Design the joint between a drone's leg and its skid. Both are carbon tubes.

Datum: the skid's axis where the leg's axis meets it, at right angles; z runs down the leg.
- Skid: 20 mm outside, running through. A 2 mm hole in its lower wall, on the leg's axis, fixes its place lengthwise with a 2 x 16 mm spring pin.
- Leg: 25 mm outside, 23 mm inside, ending at z = -12. Two opposite notches in its end, 2.05 mm wide and 3.5 mm deep, lie 35° from the skid's line, turned toward +x from +y.

The leg leans 31.5° from upright, and the ground is 15 mm below the skid's axis. A hard landing puts up to 1.1 kN upright on the skid, shared by its two ends. Wet grass, grit and detergent are normal. 200 a year.

Because the leg leans, 1.1 kN x sin 31.5° = 575 N acts across it and tries to lever the tube out of the joint. A sleeve alone would take that on 18 mm of tube. So the leg goes over a spigot as well, 22.7 mm in diameter, which reaches 38 mm up inside the tube and shares the bending with the 30 mm outer sleeve. The spigot is hollow, to save mass.

Sleeve round spigot, with a slot between them for a 1 mm tube wall, is easy to print in PA12 powder and awkward to machine. The carbon is bonded in, with 0.2 mm of glue outside.

Two 1.8 mm ribs at the slot's floor fit the leg's notches and set its angle. The skid lies in a 20.4 mm bore, 34 mm long, with 3.3 mm of wall; a 2 mm hole takes its pin. At 27 mm outside, this sleeve stays 1.5 mm off the ground.

The process sets the fits. Powder printing holds about ±0.2 mm. Ribs of 2 mm would have only 0.05 mm of play in their notches, and bores of 25.2 and 20.2 mm only 0.1 mm all round the tubes, so some wouldn't go in. With ribs of 1.8 mm, and bores of 25.4 and 20.4 mm for leg and skid, the worst print still leaves 0.05 mm at the ribs and 0.1 mm all round the tubes; the glue fills the difference. Until it sets, the leg can turn by about 0.6° either way on the ribs.

The part in build123d (millimetres):

```python
"""Skid tee. The skid runs along y, the strut comes from -z."""

from build123d import *

TUBE_WALL = 1
KEY_D = 2
KEY_H = 3
RIB_W, TUBE_PLAY = 1.8, 0.4  # powder printing holds ±0.2 mm; the notches are 2.05 mm wide
STRUT_D = 25
SKID_D = 20
TEE_SEAT = 12
TEE_SPIGOT = 50
STRUT_CLOCK = -35


def facing(at, way, x=None):
    """A place whose z axis points that way."""
    return Location(Plane(at, x_dir=x, z_dir=way))


def rod(d, z0, z1, at=Location()):
    return at * Pos(0, 0, min(z0, z1)) * Solid.make_cylinder(d / 2, abs(z1 - z0))


def slab(x0, x1, y0, y1, z0, z1):
    return Pos(min(x0, x1), min(y0, y1), min(z0, z1)) * Solid.make_box(abs(x1 - x0), abs(y1 - y0), abs(z1 - z0))


def spun(profile, at=Location()):
    """A profile of (diameter, z) turned about z."""
    return at * Solid.revolve(Face(Wire.make_polygon([(d / 2, 0, z) for d, z in profile])), 360, Axis.Z)


def join(*solids):
    add(list(solids))


def cut(*solids):
    add(list(solids), mode=Mode.SUBTRACT)


SIDES = (1, -1)

across = facing((0, 0, 0), (0, 1, 0))
with BuildPart() as tee:
    add(spun([(0, -17), (25, -17), (27, -15), (27, 15), (25, 17), (0, 17)], across))
    join(spun([(0, -30), (28, -30), (30, -28), (30, -8), (22, 0), (0, 0)]))
    cut(rod(SKID_D + TUBE_PLAY, -20, 20, across), spun([(0, -31), (STRUT_D + 2, -31), (STRUT_D + TUBE_PLAY, -29.5), (STRUT_D + TUBE_PLAY, -TEE_SEAT), (0, -TEE_SEAT)]))
    inner = STRUT_D - 2 * TUBE_WALL - 0.3  # a spigot inside the strut shares the bending with the sleeve
    join(spun([(16, -TEE_SPIGOT), (inner - 2, -TEE_SPIGOT), (inner, 2 - TEE_SPIGOT), (inner, 0.5 - TEE_SEAT), (11, 0.5 - TEE_SEAT), (11, -30)]))
    join(*[Rot(0, 0, STRUT_CLOCK) * slab(-RIB_W / 2, RIB_W / 2, s * (inner / 2 - 1), s * (STRUT_D / 2 + 1), -TEE_SEAT - KEY_H, 0.5 - TEE_SEAT) for s in SIDES])
    cut(rod(KEY_D, 0, SKID_D))  # a pin places the skid lengthwise

result = tee.part
```
